Three name plates a year, please, for the front of a station robot's black base cover.

The plate sits on a flat, upright face of painted nylon. Measured from the middle of the plate's place, that face is clear for 75 mm to each side, 17 mm up and 30 mm down. The wall behind it is 3 mm thick, and nothing behind it can be reached once the cover is on. The plate carries no load. It is low down at the front, where shoes, bags and cleaning cloths touch it, so it must not catch on them or tarnish. It should look like metal and be readable from a few steps away.

The plate needs a flat face, a clean edge and a metal look. Laser-cut aluminium sheet gives all three without a tool. I choose 5052-H32, 1.52 mm thick: stiff enough to stay flat on its glue, and thin enough that little edge stands out to catch a bag.

It is 130 × 34 mm. That leaves 10 mm of the face free at each end, and fills the height available above the middle. The corners are rounded to 4 mm so that they don't snag a cloth.

There are no holes. Screws would need nuts behind a wall that can't be reached, and with no load glue is enough. The blank is tumbled to take off the cut's burr, then anodised against tarnish. The name itself isn't drawn.

CAD program (FreeCAD, mm):

```python
"""Badge."""

import FreeCAD as App
import Part
from FreeCAD import Vector

T15 = 1.52
BADGE = (130, 34, 2)

width, height = BADGE[:2]
badge = Part.makeBox(width, height, T15, Vector(-width / 2, -height / 2, 0))
corners = [e for e in badge.Edges if abs(e.Length - T15) < 1e-6]

result = badge.makeFillet(4, corners)
Part.show(result)
```
